The owner of a toy robot should see a rack turn the gripper, so this middle section of the wrist has to show it, and survive knocks when the arm hits the table. From the wrist's swing axis at mid-width (x along the tool, y sideways, z up), it fills the gap between a trough at z 5 and a cover at z 24.5, both 29 mm wide and ending at x 55. A 12.6 mm barrel turns about z 14 in bearings at x 17.5 and 42.5, shared with the trough. It carries an 18-tooth pinion, 20 mm across and centred on x 36. A second 12.6 mm barrel lies across at x 36, z 24.5, with its mouth at y −9.5, half in this part and half in the cover. It has two side lugs, 5 mm high and 0.8 mm proud, from y −12 to −10.7. Its rack, 5 mm wide and reaching from z 22 to 27.2, moves out to y 32.3 and must be covered there. Four 5 mm posts of the cover pass down inside at x 23.5 and 48.5, y ±9.4, and a 4 mm tube leaves at the rear. The forearm's eye, 14 mm wide and 7.5 mm in radius about the swing axis, turns at the foot of the rear wall. Quantity: 50,000 a year.

Polycarbonate is clear and tough, which suits a part that shows the rack and stands out where it gets knocked. It is injection moulded as a ring with 1.5 mm walls, open above and below, so the cover's posts pass straight through.

Two cross walls, 2.2 mm thick, reach down to z 14 and close the bearings over the turning barrel, with 0.3 mm of play. The upper edge has half a bed for the cross barrel and its lugs; the cover brings the other half and shuts the barrel in, with 0.1 mm of play.

The rack runs out of the side, so a box stands there about 20.5 mm beyond the wall. It ends about 1 mm past the rack's furthest point. A gap of 0.3 mm would be too little: water drives the rack, and a bore only 0.05 mm under its 10 mm lengthens the 28.3 mm stroke by 1%, or 0.28 mm. The box is open underneath, so the main core can form it without a slide. That core also forms the ring's outer wall below the box. With the ring's own draft this wall would lean in by 0.13 mm from z 5 to z 16, against the core's draw. Between x 27 and 45 its outer face therefore leans the other way, from y 14.35 at z 5 to y 14.5 at z 16. A notch at the rear lets the tube out, and its wider foot, 14.6 mm across and up to z 7.5, clears the forearm's eye.

CAD program (CadQuery, mm):

```python
"""Wrist frame. Clear walls round the grip barrel, with a box for the rack's tip."""

import math
import cadquery as cq

WALL = 1.7
DRAFT = 0.7
PLAY = 0.2
TOOL_Z = 14  # the roll axis, above the pitch axis
ROLL_RANGE = (0, 180)
SLAVE_BORE = 10
BARREL_WALL = 1.3
LUG_W = 5
LUG_OUT = 0.8
LUG_BACK = 2.5
LUG_T = 1.3
TUBE_D = 4
NOSE_EYE_R = 7.5
WRIST_HALF, WRIST_REAR, WRIST_FRONT, WRIST_NOSE = 14.5, 4, 55, 12.8
CRADLE_RIM = 5
FRAME_TOP = 24.5
EAR_IN = 7.3
JOURNALS_X = (17.5, 42.5)
RACK_MODULE = 1
PINION_TEETH = 18
PINION_X = 36
RACK_HALF = 2.5
RACK_TIP = 4
ROLL_MOUTH = -9.5
RACK_BOX = (27, 45, 16, 29.6)  # x from, x to, z from, z to
SLAVE_R = SLAVE_BORE / 2 + BARREL_WALL
PINION_R = RACK_MODULE * PINION_TEETH / 2
ROLL_STROKE = math.radians(ROLL_RANGE[1] - ROLL_RANGE[0]) * PINION_R
RACK_BACK = 2.7


def block(x0, x1, y0, y1, z0, z1, radius=0, draft=DRAFT):
    """A rectangle, laid at z0 and drawn to z1 with draft; its corners may be rounded."""
    face = cq.Sketch().rect(x1 - x0, y1 - y0)
    if radius:
        face = face.vertices().fillet(radius).reset()
    base = cq.Workplane("XY", origin=((x0 + x1) / 2, (y0 + y1) / 2, z0))
    return base.placeSketch(face).extrude(z1 - z0, taper=draft)


def wrist_plan(rear, corner=3.2):
    """The outline of the wrist, at the cradle's rim."""
    half = [(WRIST_FRONT, WRIST_NOSE), (47, WRIST_HALF), (rear, WRIST_HALF)]
    corners = half + [(x, -y) for x, y in reversed(half)]
    wire = cq.Wire.makePolygon([(x, y, CRADLE_RIM) for x, y in corners], close=True)
    wire = wire.fillet2D(corner, [v for v in wire.Vertices() if abs(v.X - 47) > 1])
    return wire.fillet2D(10, [v for v in wire.Vertices() if abs(v.X - 47) < 0.01])


def roll_barrel_bed():
    """The room that the roll barrel's mouth and lugs take between frame and cover, and the rack's way."""
    barrel = (
        cq.Workplane("XZ", origin=(PINION_X, ROLL_MOUTH, FRAME_TOP))
        .circle(SLAVE_R + 0.05)
        .extrude(30 + ROLL_MOUTH)
    )
    lugs = (
        cq.Workplane("XZ", origin=(PINION_X, ROLL_MOUTH - LUG_BACK + LUG_T + 0.1, FRAME_TOP))
        .rect(2 * (SLAVE_R + LUG_OUT + PLAY), LUG_W + 0.2)
        .extrude(LUG_T + 0.2)
    )
    rack = (
        cq.Workplane("XZ", origin=(PINION_X, 0, FRAME_TOP))
        .center(0, (RACK_BACK + 0.15 - 3) / 2)
        .rect(2 * (RACK_HALF + PLAY), RACK_BACK + 0.15 + 3)
        .extrude(20, both=True)
    )
    return barrel.union(lugs).union(rack)


plan, (x0, x1, z0, z1) = wrist_plan(WRIST_REAR), RACK_BOX
end = RACK_TIP + ROLL_STROKE + 1  # a tight bore lengthens the stroke
foot, lip = (WRIST_HALF - 0.15, CRADLE_RIM), (WRIST_HALF, z0)  # below the box the wall leans out, for its core draws downward

skin = cq.Workplane(obj=plan).toPending().extrude(FRAME_TOP - CRADLE_RIM, taper=DRAFT)
room = (
    cq.Workplane(obj=plan)
    .toPending()
    .offset2D(-(WALL - 0.2), "intersection")
    .extrude(FRAME_TOP - CRADLE_RIM, taper=DRAFT)
)
journals = (
    cq.Workplane("XY", origin=(0, 0, FRAME_TOP))
    .pushPoints([(x, 0) for x in JOURNALS_X])
    .rect(2.2, 40)
    .extrude(TOOL_Z - FRAME_TOP, taper=DRAFT)
    .intersect(skin)
)
part = (
    skin.cut(room)
    .union(journals)
    .union(block(x0, x1, -WRIST_HALF + 1, ROLL_MOUTH - 0.8, FRAME_TOP, FRAME_TOP - 8))
)

side = cq.Workplane("YZ", origin=(x0, 0, 0))
leaning = (
    side.polyline([(WRIST_HALF - 1, CRADLE_RIM), foot, lip, (WRIST_HALF - 1, z0)])
    .close()
    .extrude(x1 - x0, combine=False)
)
side = cq.Workplane("YZ", origin=(x0, 0, 0))
outside = (
    side.polyline([foot, (WRIST_HALF + 1, CRADLE_RIM), (WRIST_HALF + 1, z0), lip])
    .close()
    .extrude(x1 - x0, combine=False)
)
part = part.union(leaning).cut(outside)

box_top = (
    block(x0 + 0.11, x1 - 0.11, WRIST_HALF + 0.2, end + WALL - 0.11, FRAME_TOP, z1, radius=1.9)
    .faces(">Z")
    .edges()
    .fillet(1.2)
)
part = (
    part.union(block(x0, x1, WRIST_HALF - 1, end + WALL, z0, FRAME_TOP, radius=2))
    .union(box_top)
    .cut(block(x0 + WALL, x1 - WALL, WRIST_HALF, end + 0.12, z0, z1 - WALL))
    .cut(roll_barrel_bed())
)

barrel_way = cq.Workplane("YZ", origin=(10, 0, TOOL_Z)).circle(SLAVE_R + 0.15).extrude(50)
tube_way = cq.Workplane("YZ", origin=(0, 0, TOOL_Z)).circle((TUBE_D + 3) / 2).extrude(10)
part = (
    part.cut(barrel_way)
    .cut(tube_way)
    .cut(block(50, 60, -6.6, 6.6, CRADLE_RIM, TOOL_Z, draft=0.9))
    .cut(block(0, 10, -3.65, 3.65, CRADLE_RIM, TOOL_Z, draft=0.9))
    .cut(block(0, 10, -EAR_IN, EAR_IN, CRADLE_RIM, NOSE_EYE_R))
)

result = part
```
